- Sits on the shaft of a small servo motor and drives a robot's forearm or wrist by belt. Each robot has three, so 900 a year.
- Datum: the pulley's end toward the motor; outward is positive, mm.
- Motor shaft: Ø8, with a flat 0.5 deep along the whole seat.
- Belt: HTD 3M, 6 wide, running from 2 to 8.
- The driven pulley has 34 teeth and at most one flange, so this one must guide the belt on both sides. The ratio is 1:1.
- A separate end ring is available: bore 24, outside 36, 1 thick, pressed on.
- A cover leaves 11 along the shaft.
- 0.7 N m at peak; up to about 5,000 rpm.
- It must come off again for a motor change.

With 34 teeth the pulley measures 31.7 mm over the tips, and the belt pulls with about 0.7 / 0.016 = 44 N. Turned 6061 with milled, anodised teeth is light and strong enough.

Both sides need a flange, but a flange on each end would block the tooth cutter. So one, Ø36, is turned in one piece with the pulley, and the other end is left open for milling. The end ring is then pressed on a collar of 24.06 mm. The collar lies below the tooth roots, so the cutter runs out freely over it.

There is no hub, since the cover leaves only 11 mm. The whole pulley is 9.5 mm long. An M3 set screw goes in through the toothed part, 5 mm from the inner end, and bears on the shaft's flat. An M3 × 6 ends 9.5 mm from the axis, well under the belt. It needs thread lock, and comes out with a hex key once the belt is off.

The part in CadQuery (millimetres):

```python
"""Pulley 3M."""

import math
import cadquery as cq

DRIVE_FIT = 0.06
GROOVE_FLARE = 8

# An HTD belt drive, 1:1
pitch = 3
teeth = 34
line = 0.38  # from the pulley's rim to the belt's cords
groove = 1.8  # diameter of a groove's round root
depth = 1.3
tip = 0.3  # radius on a tooth's corners
width = 6  # of the belt
flange = 36
hub = 0.5  # length of the pulley before its first flange
rim = 1  # thickness of a flange
collar = 24 + DRIVE_FIT  # diameter on which the second flange is pressed

shaft = 8
step = 10.5
chamfer = 0.3
screw = 3
screw_z = 5  # where the set screw sits along a pulley

r = (pitch * teeth / math.pi - 2 * line) / 2
teeth_from = hub + rim
teeth_to = teeth_from + width + 1
length = teeth_to + rim

# The turned section, with the chamfers drawn out
body = (
    cq.Workplane("XZ")
    .polyline([
        (shaft / 2, chamfer),
        (shaft / 2 + chamfer, 0),
        (step / 2, 0),
        (step / 2, hub),
        (flange / 2 - chamfer, hub),
        (flange / 2, hub + chamfer),
        (flange / 2, teeth_from - chamfer),
        (flange / 2 - chamfer, teeth_from),
        (r, teeth_from),
        (r, teeth_to),
        (collar / 2, teeth_to),
        (collar / 2, length - chamfer),
        (collar / 2 - chamfer, length),
        (shaft / 2 + chamfer, length),
        (shaft / 2, length - chamfer),
    ])
    .close()
    .revolve(360, (0, 0, 0), (0, 1, 0))
)

# One groove, on +x: a round root, flared flanks and rounded tips that run out past the rim
flare = math.radians(GROOVE_FLARE)
apex = r - depth + groove / 2 * (1 - 1 / math.sin(flare))
half = (r - apex) * math.tan(flare)
u, wide = math.sqrt(r * r - half * half) - 0.1 * tip, half + 1.2 * tip
v = (u - apex) * math.tan(flare)

# Where the root and the tips' arcs meet the flanks
root_u = r - depth + groove / 2 * (1 - math.sin(flare))
root_v = groove / 2 * math.cos(flare)
lean = math.atan2(wide - v, 0.15 * tip)
run = tip * math.tan((lean - flare) / 2)
flank_u, flank_v = u - run * math.cos(flare), v - run * math.sin(flare)
tip_u, tip_v = u + run * math.cos(lean), v + run * math.sin(lean)

gap = (
    cq.Workplane("XY", origin=(0, 0, teeth_from))
    .moveTo(r + 2, -wide)
    .lineTo(u + 0.15 * tip, -wide)
    .lineTo(tip_u, -tip_v)
    .tangentArcPoint((flank_u, -flank_v), relative=False)
    .lineTo(root_u, -root_v)
    .threePointArc((r - depth, 0), (root_u, root_v))
    .lineTo(flank_u, flank_v)
    .tangentArcPoint((tip_u, tip_v), relative=False)
    .lineTo(u + 0.15 * tip, wide)
    .lineTo(r + 2, wide)
    .close()
    .extrude(teeth_to - teeth_from)
)
gaps = cq.Compound.makeCompound([
    gap.val().rotate(cq.Vector(0, 0, 0), cq.Vector(0, 0, 1), 360 * k / teeth)
    for k in range(teeth)
])
body = body.cut(cq.Workplane(obj=gaps))

# The set screw's hole, from the bore out through the rim
set_screw = cq.Workplane("YZ", origin=(0, 0, screw_z)).circle(screw / 2).extrude(r + 1)

result = body.cut(set_screw)
```
